Design the lid over the disc well of a portable disc player. Coordinates: x right from the player's middle, y rearward, z up from the table, in mm.

- Recess in the deck: x -81.4 to 49.9, y -68.4 to 57.8, front left corner radius 4.4, deck top z = 28. A narrow seat runs about 1.85 below the top and falls 0.4° toward the front, for the latch's press.
- Pivot axis: y = 54.5, z = 25. Arches of 1.6 radius, open below, run outward for 2.4 from x = -81.2 and x = 49.7. Just inside them, at x -81.2 to -79 and 47.5 to 49.7, cradles under the axis with their tops at z = 23.4 carry the open lid.
- Opens 90°. Stop faces then stand at y = 49.9, z = 16.5, in slots at x -79 to -73.9 and 42.4 to 47.5.
- Latch catch: tip at x = -71.85, middle at y = -57, underside z = 21.5, 3 wide, reached from its right.
- Torsion spring: coil x -71.1 to -63.8 at y = 52.7; its leg lifts with 2.3 N at y = 36.7.
- Under it: a 120 disc, top at z = 23.4, and a hub, top at z = 25, both at (-15.8, -5.5).
- Indoor and car use; 100,000 a year.

One ABS moulding does the work of plate, hinge and hook. The plate is 1.8 mm thick and leaves 0.4 mm at the front and sides. It weighs about 31 g with its centre 60 mm from the pivot, so it pulls 18 N mm; the spring gives 2.3 × 17.8 = 41 N mm and lifts it.

Two 3 mm studs reach 1.6 mm past the side edges into the arches. They stand on 3 mm thick ears, which have 2 mm of inward room in the slots. So the plate can be bowed to spring the second stud in, helped by a ramp under each stud's tip.

Each ear runs on as a tail 8.5 mm behind the pivot. At 90° the tail points down and its face meets the stop.

The hook overlaps the catch by 0.85 mm. A ring rib 1 mm deep stiffens the plate outside the middle, and a shallow recess adds room over the hub. Two small ribs locate the spring: one takes its leg, the other keeps the coil on its mandrel. A groove outlines the corner to press.

The model, in OpenSCAD:

```openscad
// Door. The left stud is hooked in first; then the door, nearly shut, is bowed upward to spring in the right one.

$fn = 96;
eps = 0.01;

WIDTH = 177;
DEPTH = 152;
TOP = 28;
PANEL = [162.4, 125.4];
PANEL_Y = -5.5;
PANEL_R = 4;
PANEL_SPLIT = 49.7;
DOOR_T = 1.8;
DOOR_GAP = 0.4;
PRESS_FIELD = [20, 22];
DOOR_LEFT = -PANEL[0] / 2 + DOOR_GAP / 2;
DOOR_RIGHT = PANEL_SPLIT - DOOR_GAP / 2;
DOOR_FRONT = PANEL_Y - PANEL[1] / 2 + DOOR_GAP / 2;
DOOR_REAR = PANEL_Y + PANEL[1] / 2 - 0.5;
DOOR_SIDES = [[DOOR_LEFT, 1], [DOOR_RIGHT, -1]];
PIVOT_Y = DOOR_REAR - 2.2;
PIVOT_Z = 25;
STUD_D = 3;
STUD_L = 1.6;
EAR = [2.2, 5.2];
EAR_TAIL = [8.5, 4, 4.6];  // behind the pivot; below it at root and tip
EAR_ROOM = 2;
STUD_RAMP = 1.4;
DISC = [-15.8, PANEL_Y];
WELL_Z = 20.8;
COIL_TURNS = 8.25;
COIL_PITCH = 0.8;
SPRING_POST = [2.6, 4.6];  // section of the deck's post that holds the spring's mandrel
SPRING_REST = [16, 1];  // distance from the coil and height of the door's rib: on long levers the legs press the mandrel little
SPRING_X = DOOR_LEFT + EAR[1] + EAR_ROOM + SPRING_POST[0] + 0.45;
SPRING_Y = 52.7;
LATCH = [-71, -57];
CATCH_W = 3;
CATCH_Z = 21.5;
HUB_D = 14.9;

under = TOP - DOOR_T;
hx = LATCH[0];
hy = LATCH[1];
leg = SPRING_X + COIL_TURNS * COIL_PITCH;

module block(x0, x1, y0, y1, z0, z1) {
    translate([min(x0, x1), min(y0, y1), min(z0, z1)])
        cube([abs(x1 - x0), abs(y1 - y0), abs(z1 - z0)]);
}

// A block hanging from the door's underside down to z, narrowing toward its end.
module drafted(w, d, x, y, z) {
    h = under + eps - z;
    inset = h * tan(0.6);
    translate([x, y, under + eps])
        mirror([0, 0, 1])
            linear_extrude(h, scale = [1 - 2 * inset / w, 1 - 2 * inset / d])
                square([w, d], center = true);
}

module press_field(k) {
    offset(r = 5 + k) offset(delta = -5 - k)
        translate([DOOR_LEFT - 9, DOOR_FRONT - 9])
            square([PRESS_FIELD[0] + k + 9, PRESS_FIELD[1] + k + 9]);
}

// Its tail stops the open door.
module ear_profile() {
    length = EAR_TAIL[0];
    root = EAR_TAIL[1];
    tip = EAR_TAIL[2];
    top = under - PIVOT_Z;
    polygon([
        [-24, top + eps], [-24, top], [-2, 0.4 - root], [0, -root], [length, -tip],
        [length, 2.2 - tip], [4, 0.5], [2, 0.5], [2, top + eps]
    ]);
}

module door_outline(inset, right_inset) {
    rear_r = 1.5;  // tighter, as the open door stands in this corner
    middle = (DOOR_LEFT + DOOR_RIGHT) / 2;
    hull() {
        translate([DOOR_LEFT + PANEL_R, DOOR_FRONT + PANEL_R]) circle(PANEL_R - inset);
        translate([DOOR_LEFT + rear_r, DOOR_REAR - rear_r]) circle(rear_r - inset);
        translate([middle, DOOR_FRONT + inset])
            square([DOOR_RIGHT - right_inset - middle, DOOR_REAR - DOOR_FRONT - 2 * inset]);
    }
}

// drafted all round; the top edge is chamfered except on the right
module plate() {
    chamfer = 1.2;
    slice = 0.001;
    low = (DOOR_T - chamfer) * tan(1);
    high = DOOR_T * tan(1);
    hull() {
        translate([0, 0, under]) linear_extrude(slice) door_outline(0, 0);
        translate([0, 0, TOP - chamfer - slice]) linear_extrude(slice) door_outline(low, low);
        translate([0, 0, TOP - slice]) linear_extrude(slice) door_outline(high + chamfer, high);
    }
}

module stud(length) {
    r = STUD_D / 2;
    rotate_extrude()
        polygon([[0, 0], [r, 0], [r, length - 0.4], [r - 0.4, length], [0, length]]);
}

module pivot(x, way) {
    x0 = x + way * EAR[0];
    x1 = x + way * EAR[1];
    tip = x - way * STUD_L;

    intersection() {
        translate([(x0 + x1) / 2, PIVOT_Y, PIVOT_Z])
            rotate([90, 0, 90])
                linear_extrude(abs(x1 - x0) + 1, center = true) ear_profile();
        drafted(abs(x1 - x0), DEPTH, (x0 + x1) / 2, DEPTH / 2, WELL_Z - 1);
    }
    block(x + way * 0.1, x0 + way, PIVOT_Y - STUD_D / 2, PIVOT_Y + STUD_D / 2, PIVOT_Z, under + eps);

    difference() {
        translate([x0 + way, PIVOT_Y, PIVOT_Z])
            rotate([0, -90 * way, 0])
                stud(abs(tip - x0 - way));
        // ramp
        translate([0, DOOR_REAR, 0])
            rotate([90, 0, 0])
                linear_extrude(DOOR_REAR)
                    polygon([
                        [tip - way, PIVOT_Z], [tip, PIVOT_Z],
                        [tip + way * 2 * STUD_RAMP, PIVOT_Z - STUD_D], [tip - way, PIVOT_Z - STUD_D]
                    ]);
    }
}

module door() {
    difference() {
        union() {
            difference() {
                plate();
                translate([0, 0, TOP - 0.3])
                    linear_extrude(0.3 + eps)
                        difference() {
                            press_field(0.2);
                            press_field(-0.2);
                        }
            }

            // stiffening rib
            translate([0, 0, under - 1])
                linear_extrude(1 + eps)
                    intersection() {
                        translate(DISC)
                            difference() {
                                circle(d = 112, $fn = 360);
                                circle(d = 110, $fn = 360);
                            }
                        translate([-WIDTH, -DEPTH]) square([2 * WIDTH, DEPTH + PIVOT_Y - 14]);
                    }
        }

        // room over the hub
        hub_r = (HUB_D + 8) / 2;
        translate([DISC[0], DISC[1], under - eps])
            cylinder(h = 0.45 + eps, r1 = hub_r + eps * tan(70), r2 = hub_r - 0.45 * tan(70), $fn = 180);
    }

    // keeps the spring on its mandrel
    block(leg + 0.6, leg + 1.6, SPRING_Y - 10, SPRING_Y - 4, under - 1.8, under + eps);
    // the spring's leg bears here
    block(leg - 3.5, leg + 1.5, SPRING_Y - SPRING_REST[0] - 1, SPRING_Y - SPRING_REST[0], under - SPRING_REST[1], under + eps);

    for (side = DOOR_SIDES) pivot(side[0], side[1]);

    // hook
    drafted(1.6, 3.6, hx, hy, CATCH_Z - 2.2);
    translate([0, hy + CATCH_W / 2, 0])
        rotate([90, 0, 0])
            linear_extrude(CATCH_W)
                polygon([
                    [hx, CATCH_Z], [hx - 1.7, CATCH_Z], [hx - 1.7, CATCH_Z - 0.6],
                    [hx - 0.6, CATCH_Z - 2.2], [hx, CATCH_Z - 2.2]
                ]);
}

door();
```
